- Carries two water tanks, 35 N each when full, above the hot chamber of a steriliser.
- Datum in mm: x from the cabinet's left side, y from its front, z from the bench.
- Hangs between front and rear panels, inner faces at y 2.5 and 597.5; M4 screws through them at x 60 and 330, z 389.
- A board carrier is screwed on against x 372 with M4 at y 130 and 440, z 360.
- Tank feet stand at z 374.5, screwed from below: x 53, 163, 226, 336, y 225 and 465.
- Fittings are screwed into the tanks from below. 17 mm hexagons: x 63, 153, 236, 326, y 517. 24 mm hexagons: x 108 and 281, y 475 and 517.
- Chamber insulation reaches z 362 at x 170.
- Cables are tied underneath at y 450, x 130, 215, 310.
- Warm and damp. 1,500 a year.

Only 12.5 mm lie between insulation and tank feet, so the shelf is a thin sheet that gets its stiffness from folded edges: 1.5 mm galvanised steel, punched and folded.

- The long edges fold down 24 mm at x 20 and 372, well to the sides of the round insulation. The tank feet load them with 35 N at y 225 and 35 N at y 465, of which the front panel takes 35 N × (372.5 + 132.5) / 595 = 29.7 N. Alone they carry the greatest moment, 29.7 N × 222.5 mm = 6.6 N·m at the front feet, at 23 MPa.
- The right-hand edge also gives the board carrier its face.
- The short edges fold up 24 mm, to lie flat on the panels and bring the screws to z 389.
- All M4 threads are in drawn collars, 2.8 mm long, which give four turns where the plain sheet gives two.
- Holes of 26 and 34 mm pass the hexagons with about 3 mm all round, so fittings go in with the tanks in place.
- Three pressed bridges underneath take the cable ties.
- The zinc covers the faces without painting a piece that nobody sees.

The model, in build123d:

```python
"""Shelf."""

from build123d import *

X, Y, Z = Vector(1, 0, 0), Vector(0, 1, 0), Vector(0, 0, 1)
UP = (Align.CENTER, Align.CENTER, Align.MIN)
CUT = Mode.SUBTRACT
DEPTH = 600
SKIN, SHEET, COLLAR_H = 1, 1.5, 1.3  # covers; chassis; its tapped collars
INSIDE = SKIN + SHEET
BACK = DEPTH - SKIN - SHEET
BRIDGE = (24, 6, 4)  # for cable ties
M4 = 4.5
SHELF_X, SHELF_Z, SHELF_SCREW_X, SHELF_SCREW_Z = (20, 372), 373, (60, 330), 389
TANK_X = (108, 281)
TANK_Y = 345
TANK_FEET = [(x, y) for x in (-55, 55) for y in (-120, 120)]
FLOAT_Y = 130
OUTLET_Y = 172
OUTLETS, GLANDS = [(x, OUTLET_Y) for x in (-45, 45)], [(0, FLOAT_Y), (0, OUTLET_Y)]
CARRIER_SCREW_Y = (130, 440)
CARRIER_SCREW_Z = 360
SHELF_TIES = [(x, 450) for x in (310, 215, 130)]


def facing(point, way, x_dir=None):
    return Plane(Vector(point), x_dir=x_dir, z_dir=way).location if x_dir else Plane(Vector(point), z_dir=way).location


def block(xs, ys, zs, mode=Mode.ADD):
    with Locations((min(xs), min(ys), min(zs))):
        Box(*(abs(b - a) for a, b in (xs, ys, zs)), align=Align.MIN, mode=mode)


def rods(d, way, length, points, mode=Mode.ADD):
    with Locations(*[facing(p, way) for p in points]):
        Cylinder(d / 2, length, align=UP, mode=mode)


def holes(d, way, depth, points):
    rods(d, way, depth, points, CUT)


def collars(d, way, points):
    """Tapped collars, drawn out of the chassis sheet; the points lie on the face that the screw enters."""
    rods(d + SHEET, way, SHEET + COLLAR_H, points)
    holes(d, way, SHEET + COLLAR_H, points)


def flange(corner, out, turn, width, leg, t):
    """A right-angle bend of inside radius t, with its leg; corner is the middle of the outside edge."""
    with BuildSketch(Plane(corner, out, out.cross(turn))) as section:
        with Locations((-2 * t, 2 * t)):
            Circle(2 * t)
            Circle(t, mode=CUT)
        Rectangle(2 * t, 2 * t, align=(Align.MAX, Align.MIN), mode=Mode.INTERSECT)
        with Locations((0, 2 * t)):
            Rectangle(t, leg - 2 * t, align=(Align.MAX, Align.MIN))
    extrude(section.sketch, width / 2, both=True)


def lanced(size, planes, t, open_sides):
    """Louvres (one side cut) or bridges (two), on planes that lie in the sheet's far face."""
    length, width, high = size
    with BuildPart() as form:
        Wedge(length, high, width, high, 0 if open_sides == 2 else width, length - high, width, rotation=(90, 0, 0), align=(Align.CENTER, Align.MIN, Align.CENTER))
    add([p.offset(t) * form.part for p in planes])
    add([p * form.part for p in planes], mode=CUT)


with BuildPart() as part:
    left, right = SHELF_X
    block((left + 2 * SHEET, right - 2 * SHEET), (INSIDE + 2 * SHEET, BACK - 2 * SHEET), (SHELF_Z, SHELF_Z + SHEET))
    for x, out in ((left, -X), (right, X)):
        flange((x, DEPTH / 2, SHELF_Z + SHEET), out, -Z, DEPTH - 40, 24, SHEET)
    for y, out in ((INSIDE, -Y), (BACK, Y)):
        flange(((left + right) / 2, y, SHELF_Z), out, Z, right - left - 4 * SHEET, 24, SHEET)
        collars(4, -out, [(x, y, SHELF_SCREW_Z) for x in SHELF_SCREW_X])
    collars(4, -X, [(right, y, CARRIER_SCREW_Z) for y in CARRIER_SCREW_Y])
    for d, points in ((M4, TANK_FEET), (26, OUTLETS), (34, GLANDS)):
        holes(d, Z, SHEET, [(tank + x, TANK_Y + y, SHELF_Z) for tank in TANK_X for x, y in points])
    lanced(BRIDGE, [Plane((x, y, SHELF_Z + SHEET), X, -Z) for x, y in SHELF_TIES], SHEET, 2)

result = part.part
```
